Between a cast robot joint and the tube of its upper arm goes a connecting piece that passes up to 200 Nm of bending and lets a 6 mm wire bundle through its middle. From the joint's port face, taken as zero, the port offers a 54 mm pilot bore 5 mm deep, eight M5 threads on a 96 mm circle at 45°, 75°, 105°, 135° and opposite, and a 4 mm dowel at 90° that stands out 4.5 mm; the tube comes right up to that face, with a 105 mm bore 26 mm deep and twelve countersunk M4 holes, 30° apart from 0°, at 10.75 mm. Two are used per arm, or 2,000 a year, indoors.

Everything here is round and needs close fits, so the ring is turned from 6061 bar and then drilled and milled.

- A pilot 3 mm high centres it in the port. A spigot of 104.96 mm, 25 mm long, carries the tube's bending with 0.04 mm of play.
- M5 heads on the 96 mm circle reach to 0.2 mm from the spigot's surface, so no wall can stand outside them. They lie in 10 mm slots that open outward, on a 6 mm thick seat.
- The bore is 82 mm, which leaves 2 mm behind each slot and 11.5 mm of wall elsewhere for the M4 threads.
- The M4 threads fall at least 15° from the nearest slots' centres, so the two patterns never meet.
- At 200 Nm the worst port screw sees 1.3 kN about the pattern's weaker axis, and the worst tube screw 2 × 200 / (12 × 0.0525) = 0.63 kN.
- A floor 2.5 mm thick ties pilot and wall together. Its 49 mm opening passes the wires.

The part in build123d (millimetres):

```python
"""Large link ring."""

from math import cos, hypot, radians, sin
from types import SimpleNamespace
from build123d import *

YAW, SHOULDER, ELBOW, WRIST_1, WRIST_2, WRIST_3 = 20, -2.8, 102.3, -35, -80, -8
SHOULDER_HEIGHT = 145.2
UPPER_ARM = 429
FOREARM = 411.5
FOREARM_STEP = 129.7
LARGE = SimpleNamespace(
    name="Large", neck_d=114, belly_d=120.8, length=159, port_z=85, port_x=61, flange_t=8, band_w=9.5,
    rim=(86, 118, 144), cap_rim=(103, 128, 147),  # heights behind, at the side and over the port
    cap_edge=9, panel_d=88, cap_pcd=103, cap_angles=(45, 135, 225, 315), link_collar=6,
    pilot_d=54, port_pcd=96, port_screw=(5, 16), dowel=(4, 10),
    link_ring_screw=(5, 14), link_seat=6, link_screw=(4, 12), spigot_d=105, link_bore=82,
    gear_d=108, race_d=88, ring_d=85, ring_h=10, ring_spigot=70, cup_d=64, gear_top=43.5, brim_t=3, adapter_t=4,  # size 25 gear
    ring_pcd=77, ring_screw=(4, 25), ring_screws=12, case_pcd=100, case_screw=(4, 55), case_screws=10,
    bearing=(35, 47, 7), stator_d=88, rotor_d=54, sleeve_d=38, stack=20, winding=6,
    floor_z=88, chamber_d=111, window_w=16, flange_seal=66, adapter_seal=88)
SMALL = SimpleNamespace(
    name="Small", neck_d=86, belly_d=90.8, length=115, port_z=60, port_x=46, flange_t=4.5, band_w=7.5,
    rim=(60, 85, 104), cap_rim=(73, 92, 106.5),
    cap_edge=6, panel_d=66, cap_pcd=73, cap_angles=(60, 180, 300), link_collar=4.5,
    pilot_d=42, port_pcd=70, port_screw=(4, 12), dowel=(3, 8),
    link_ring_screw=(4, 10), link_seat=3, link_screw=(3, 10), spigot_d=78, link_bore=58,
    gear_d=80, race_d=64, ring_d=60, ring_h=6.5, ring_spigot=49, cup_d=43.6, gear_top=33, brim_t=2.5, adapter_t=3,  # size 17 gear
    ring_pcd=54, ring_screw=(3, 16), ring_screws=8, case_pcd=74, case_screw=(3, 40), case_screws=12,
    bearing=(25, 37, 7), stator_d=65, rotor_d=38.5, sleeve_d=28, stack=12, winding=4,
    floor_z=62, chamber_d=82, window_w=14, flange_seal=45, adapter_seal=64)
for size in (LARGE, SMALL):
    size.seat_z = size.flange_t + 2  # the floor of the rigid ring's recess
    size.mouth_z = size.flange_t + size.band_w
    size.shoulder_z = size.gear_top + size.adapter_t
    size.stack_z = size.shoulder_z + size.winding + 0.5
    size.stack_top = size.stack_z + size.stack
    size.front_bearing_z = size.seat_z - size.bearing[2] + 0.5
    size.rear_bearing_z = size.gear_top - size.bearing[2] + 1
    size.ring_screw_z = size.ring_screw[0] + 0.5  # their heads lie sunk in the output face
    size.link_screw_z = size.link_collar + size.band_w / 2
    size.spigot_h = size.link_collar + 2 * size.band_w
PORT_ANGLES, DOWEL_ANGLE = (45, 75, 105, 135, 225, 255, 285, 315), 90
LINK_SCREWS = 12
LINK_PILOT_H = 3
PLAY = 0.08
LEAD_IN = 0.5
LARGE.washer, SMALL.washer = (0.5, 200), (0.35, 120)  # strip and force, above the wave generator's thrust of 160 and 65 N at peak torque
LARGE.clutch, SMALL.clutch = (0.6, 120), (0.4, 40)
LEAD_ANGLE = 240
LARGE.bus_sockets, SMALL.bus_sockets = {"IN": (34, -31), "OUT": (37, 149)}, {"IN": (26, -35), "OUT": (30, 138)}  # radius and angle
LARGE.motor_socket, SMALL.motor_socket, BRAKE_SOCKET = (25.7, 263.6), (27.5, LEAD_ANGLE), (33, 112)
LARGE.bus_amps, SMALL.bus_amps, MOTOR_PEGS = 14, 7, (3, 16.04, 2.3)  # Mega-Fit header: the pegs' holes, their span and their offset from its middle
TABLE_H = 100
BASE_H = SHOULDER_HEIGHT - LARGE.port_z
ELBOW_PORT_X = 60
ELBOW_PORT_Z = FOREARM_STEP - LARGE.port_z
UPPER_SPAN, FOREARM_SPAN = UPPER_ARM - 2 * LARGE.port_x, FOREARM - ELBOW_PORT_X - SMALL.port_x
UNDER_Z = (Align.CENTER, Align.CENTER, Align.MAX)
FLIP = Rot(180, 0, 0)


def polar(r, angle, z=0):
    return r * cos(radians(angle)), r * sin(radians(angle)), z


def spaced(count, start=0.5):
    """Evenly spaced angles; the first lies at that part of a step."""
    return [360 * (k + start) / count for k in range(count)]


def circle_of(pcd, angles, z=0):
    return [Rot(0, 0, angle) * Pos(pcd / 2, 0, z) for angle in angles]


def radial(r, angle, z):
    """A place on a round wall, its z pointing outward and its x along the wall's axis."""
    return Location(Plane(polar(r, angle, z), (0, 0, 1), polar(1, angle)))


def port(j):
    return radial(j.port_x, 0, j.port_z)


def chamfered(profile):
    """The corners (r, z) of a closed half section, in which (r, z, c) has a chamfer c."""
    corners = []
    for k, (r, z, *cut) in enumerate(profile):
        for near in (profile[k - 1], profile[(k + 1) % len(profile)]) if cut else ():
            share = cut[0] / hypot(near[0] - r, near[1] - z)
            corners.append((r + (near[0] - r) * share, z + (near[1] - z) * share))
        corners += [] if cut else [(r, z)]
    return corners


def half_section(profile, rounds=()):
    """A sketch to revolve about z; rounds gives (corner's number, radius)."""
    with BuildSketch(Plane.XZ) as section:
        with BuildLine():
            Polyline(chamfered(profile), close=True)
        make_face()
        for corner, radius in rounds:
            fillet(section.vertices().sort_by_distance(profile[corner][:2])[0], radius)
    return section.sketch


def sink(d, depth, lead_in=0):
    """A hole into the face at each current location."""
    Cylinder(d / 2, depth, align=UNDER_Z, mode=Mode.SUBTRACT)
    if lead_in:
        with Locations((0, 0, 0.1)):
            Cone(d / 2 - 0.1, d / 2 + lead_in + 0.1, lead_in + 0.2, align=UNDER_Z, mode=Mode.SUBTRACT)


def clearance(m):
    return {2: 2.4, 3: 3.4, 4: 4.5, 5: 5.5, 6: 6.6, 10: 11}[m]


def link_ring_profile(j):
    pilot, spigot, top = (j.pilot_d - PLAY) / 2, (j.spigot_d - PLAY / 2) / 2, j.spigot_h
    return [(pilot - 2.5, -LINK_PILOT_H, 1), (pilot, -LINK_PILOT_H, LEAD_IN), (pilot, 0), (spigot, 0, 0.3), (spigot, top, 0.8),
            (j.link_bore / 2, top, LEAD_IN), (j.link_bore / 2, 2.5), (pilot - 2.5, 2.5, 1)]


def link_ends(span):
    return [Pos(), Pos(0, 0, span) * FLIP]


ELBOW_PORT = radial(ELBOW_PORT_X, 0, ELBOW_PORT_Z)
BASE = Pos(0, 0, TABLE_H)
J1 = BASE * Pos(0, 0, BASE_H) * Rot(0, 0, YAW - 90)
J2 = J1 * port(LARGE) * Rot(0, 0, SHOULDER)
J3 = J2 * Pos(UPPER_ARM, 0) * Rot(0, 0, 180)
BEND = J3 * Rot(0, 0, 180 + ELBOW) * FLIP
J4 = BEND * Pos(FOREARM, 0, ELBOW_PORT_Z - SMALL.port_z) * Rot(0, 0, 180)
J5 = J4 * Rot(0, 0, -WRIST_1) * port(SMALL).inverse()
J6 = J5 * Rot(0, 0, -WRIST_2) * port(SMALL).inverse()
END = J6 * Rot(0, 0, 180 - WRIST_3) * FLIP
UPPER, FORE = J2 * port(LARGE), BEND * ELBOW_PORT
LARGE.places, SMALL.places = [J1, J2, J3], [J4, J5, J6]
LARGE.outputs = [BASE * Pos(0, 0, BASE_H), J1 * port(LARGE), BEND * FLIP]
SMALL.outputs = [J5 * port(SMALL), J6 * port(SMALL), END * FLIP]
LARGE.links, SMALL.links = [UPPER * end for end in link_ends(UPPER_SPAN)], [FORE * end for end in link_ends(FOREARM_SPAN)]
j = LARGE

with BuildPart() as part:
    revolve(half_section(link_ring_profile(j)), Axis.Z)
    with Locations(circle_of(j.port_pcd, PORT_ANGLES, j.spigot_h)):
        sink(clearance(j.port_screw[0]), j.spigot_h)
    with BuildSketch(Plane.XY.offset(j.link_seat)):  # the heads lie in slots that open outward
        with Locations(circle_of(j.spigot_d, PORT_ANGLES)):
            SlotCenterToCenter(j.spigot_d - j.port_pcd, 2 * j.port_screw[0])
    extrude(amount=j.spigot_h, mode=Mode.SUBTRACT)
    with Locations(Pos(polar(j.port_pcd / 2, DOWEL_ANGLE)) * FLIP):
        sink(j.dowel[0] + 0.1, j.dowel[1] / 2)
    with Locations([radial(j.spigot_d / 2, angle, j.link_screw_z) for angle in spaced(LINK_SCREWS, 0)]):
        sink(j.link_screw[0], (j.spigot_d - j.link_bore) / 2 + 1)

result = part.part
```
